Rain and sun make an oil gauge hard to read. It sits on the round end cover of an outdoor oil drum, over 2 m above the ground, and people read it from below and in front. Give it a roof.

Datum: the cover's centre on its outer face; z up. The gauge's centre is 180 mm below, its body is 120 mm across and stands out 72 mm. It screws in from the front and must come out again. The cover is 8 mm mild steel, 462 mm across, and can be welded. Its bolts lie on a radius of 219 mm; keep spanners' room there.

Fitters will hold on to the hood: allow 300 N downward at its front edge. It stays outdoors for decades. One per drum, 300 drums a year.

The reader looks up from below, so the hood is open underneath and in front: a flat top with two sloping sides. Water runs off the sides at x = ±114 mm, well outside the gauge's ±60. The sides end 12 mm above the gauge's body, so they hide nothing and the gauge screws out freely.

It reaches 150 mm from the cover, 78 mm past the gauge. The top's underside is 138 mm above the dial's centre, so rain slanting by up to about 29° misses that centre.

Mild steel S235 suits the cover it is welded to. A 4 mm strip is laser-cut, folded twice and painted with the drum. The folded section is stiff: 300 N at 150 mm is 45 N m, and about 11,000 mm³ of section modulus makes that 4 MPa at the weld. All of it stays inside a radius of 160 mm, far from the cover's bolts.

The model, in build123d:

```python
"""Gauge hood."""

from build123d import *

FRONT = (0, -1, 0)
HOOD_OUT = 150
HOOD_PATH = [(-114, -108), (-76, -42), (76, -42), (114, -108)]


def outline(points, plane=Plane.XY):
    """A sketch through points (u, v), or (u, v, corner radius)."""
    with BuildSketch(plane) as sketch:
        Polygon(*[p[:2] for p in points], align=None)
        for u, v, radius in [p for p in points if len(p) == 3]:
            fillet(sketch.vertices().sort_by_distance((u, v, 0))[0], radius)
    return sketch.sketch


def folded(path, t, plane=Plane.XY, radius=None):
    """The section of a folded sheet. The metal lies left of the path; the inside radius is one thickness unless given."""
    radius = radius or t
    ways = [(Vector(b) - Vector(a)).normalized() for a, b in zip(path, path[1:])]
    near, far = [], []
    for point, before, after in zip(path, [ways[0], *ways], [*ways, ways[-1]]):
        shift = Vector(-before.Y - after.Y, before.X + after.X) * (t / (1 + before.dot(after)))
        turn = before.cross(after).Z
        radii = ((), ()) if abs(turn) < 1e-9 else ((radius + t,), (radius,)) if turn > 0 else ((radius,), (radius + t,))
        near.append((*point, *radii[0]))
        far.append((point[0] + shift.X, point[1] + shift.Y, *radii[1]))
    return outline(near + far[::-1], plane)


with BuildPart() as part:
    extrude(folded(HOOD_PATH, 4, Plane.XZ), HOOD_OUT, FRONT)

result = part.part
```
